This half cover closes the rear of a robot's round base, 500 mm across, between two rings 213 mm apart. The datum is the robot's axis on the lower ring, with y to the rear. It meets the front half at y = 0, where 2 mm steel eyes at x = ±241, heights 22 and 175, take M3 screws from the rear. On the centre line it carries a stop button (hole 22.3, head 30 wide and 39 high) at a height of 121 and a rocker switch (hole 23) at 70; neither may stand out of the round. A drain tap at x = -95, height 133, reaches from y = 136 to 195; its handle is 32 mm wide and rises 26 mm above its axis. The cover slides on over it. The tap's steel bracket, 50 mm wide and 60 mm high about a height of 141, has its rear face at y = 136. A fan draws air through a 74 mm wide opening in the plate above the tap, whose underside is at a height of 209, past a foam filter 88 wide and 10 thick. Leaks from there must run outside. 1,000 a year.

Everything opens to the rear, so one ABS moulding drawn that way forms it all.

Button and switch share a pocket of 84 × 108 mm. Its floor lies at y = 207, so the 39 mm button ends at 246, just inside the 250 mm round, where passing trolleys miss it. The pocket leaves 27 mm beside the button's head for fingers.

Tap and air inlet share a second recess, 74 mm wide and open at the top and rear. Air comes in and leaks run out without entering the base. A window of 38 × 46 mm in its back passes over the tap and its handle; the tap's bracket then covers it from 2 mm behind. The top 10 mm widen to 86 mm, which leaves a 6 mm ledge each side; the foam lies there and pulls out for washing.

Four wells, 7 mm wide, sink the screws. The cover stops 0.8 mm short of each ring, to allow for moulding scatter.

CAD program (CadQuery, mm):

```python
"""Rear cover."""

import math
import cadquery as cq

BODY_R = 250
WALL = 3
DRAFT = 1  # degrees, on walls
RIB_DRAFT = 0.6  # degrees, on the screw wells
COVER_Z = 115
BELT_Z = 328
HOUSING_Z = 340
COVER_H = BELT_Z - COVER_Z
SEAT_PLAY = 0.5
SEAM, COVER_PLAY = 0.1, 0.8  # each base cover stops so far short of the middle, and of each ring
COVER_SCREW_X, COVER_SCREW_Z, COVER_WELL_D = 241, (137, 290), 7
POCKET_Y, POCKET_Z, POCKET, POCKET_T = 207, 214, (84, 108), 2.5
STOP_Z, STOP_HOLE, SWITCH_Z, SWITCH_HOLE = 236, 22.3, 185, 23
INLET_Y, INLET_Z, INLET_W = 141, 212, 74  # the recess of air filter and drain tap: its back, sill and width
FILTER_W, FILTER_T, TAP_WINDOW = 86, 10, (38, 46, 8)  # the window's width, height and rise over the tap
FLARE_H = 52
TOP_T = 4
TOP_Z = BELT_Z - TOP_T
SHEET = 2
BASIN_Z = 338
DRAIN_AT = (-64, 114)
SPIGOT_L = 36
DRAIN_BEND_R = 35
DRAIN_TILT = 40
DRAIN_RUN = 36
CLEAR = {2: 2.4, 2.2: 2.6, 2.9: 3.4, 3: 3.4, 3.5: 4, 4: 4.5, 4.2: 4.8, 5: 5.5, 6: 6.6}  # clearance holes by screw
SIDES = (-1, 1)


def drill(places, d, y0, y1):
    """Round tools along y, at places given as (z, x)."""
    return cq.Workplane("ZX", origin=(0, y0, 0)).pushPoints(places).circle(d / 2).extrude(y1 - y0)


def drafted(width, height, corner, centre, length, draft=0):
    """A rounded rectangle facing the rear, drawn out along y and narrowing as it goes."""
    outline = cq.Sketch().rect(height, width).vertices().fillet(corner)
    return cq.Workplane("ZX", origin=centre).placeSketch(outline).extrude(length, taper=draft)


COVER_SCREWS = [(z - COVER_Z, side * COVER_SCREW_X) for side in SIDES for z in COVER_SCREW_Z]  # (z, x)


def cover_half():
    """Half of the round wall, on the side of +y."""
    ring = (
        cq.Workplane("XY", origin=(0, 0, COVER_PLAY))
        .circle(BODY_R)
        .circle(BODY_R - WALL)
        .extrude(COVER_H - 2 * COVER_PLAY)
    )
    rear = cq.Workplane("XY").box(3 * BODY_R, 2 * BODY_R, COVER_H, centered=(True, False, False))
    return ring.intersect(rear.translate((0, SEAM, 0)))


def rear_hollows(grow, floor):
    """The pocket of the two switches and the four screw wells, all open to the rear."""
    hollows = drafted(
        POCKET[0] + 2 * grow,
        POCKET[1] + 2 * grow,
        10 + grow,
        (0, POCKET_Y - floor, POCKET_Z - COVER_Z),
        BODY_R - POCKET_Y + 2 * WALL,
        -2 * DRAFT,
    )
    well, web = COVER_WELL_D + 1.4 * grow, 3 * grow  # a well's wall runs out to the cover's
    for z, x in COVER_SCREWS:
        start = cq.Workplane("ZX", origin=(x + math.copysign(web / 2, x), SHEET / 2 + POCKET_T - floor, z))
        outline = start.slot2D(well + web, well, 90) if grow else start.circle(well / 2)
        hollows = hollows.union(outline.extrude(BODY_R / 2.5, taper=-RIB_DRAFT))
    return hollows


DRAIN_BEND_Z = BASIN_Z - SPIGOT_L - 4
TAP_X = DRAIN_AT[0] - DRAIN_BEND_R * (1 - math.cos(math.radians(DRAIN_TILT))) - DRAIN_RUN * math.sin(math.radians(DRAIN_TILT))
TAP_Z = DRAIN_BEND_Z - DRAIN_BEND_R * math.sin(math.radians(DRAIN_TILT)) - DRAIN_RUN * math.cos(math.radians(DRAIN_TILT))
FILTER_Z = TOP_Z - FILTER_T


def inlet_recess(grow):
    """Open to the rear and upwards: the fan draws its air here and not through the base, and a leak runs out here. Its wider top takes the filter."""
    recess = cq.Workplane("XY")
    for width, sill, corner in ((INLET_W, INLET_Z, 10), (FILTER_W, FILTER_Z, 1)):
        height = HOUSING_Z + FLARE_H - sill + grow
        back = (TAP_X, INLET_Y - grow, sill - grow + height / 2 - COVER_Z)
        recess = recess.add(drafted(width + 2 * grow, height, corner + grow, back, BODY_R - INLET_Y, -DRAFT))
    return recess.combine()


lining = (
    rear_hollows(WALL, POCKET_T)
    .union(inlet_recess(WALL))
    .intersect(cq.Workplane("XY").circle(BODY_R - WALL / 3).extrude(TOP_Z - COVER_Z - SEAT_PLAY))
)

# the cover slides on over the tap
tap_window = drafted(*TAP_WINDOW[:2], 4, (TAP_X, INLET_Y - WALL, TAP_Z + TAP_WINDOW[2] - COVER_Z), WALL)

cover = (
    cover_half()
    .union(lining)
    .cut(rear_hollows(0, 0))
    .cut(inlet_recess(0))
    .cut(drill(COVER_SCREWS, CLEAR[3.5], 0, 2 * WALL))
    .cut(drill([(STOP_Z - COVER_Z, 0)], STOP_HOLE, POCKET_Y - WALL, POCKET_Y))
    .cut(drill([(SWITCH_Z - COVER_Z, 0)], SWITCH_HOLE, POCKET_Y - WALL, POCKET_Y))
    .cut(tap_window)
)

result = cover
```
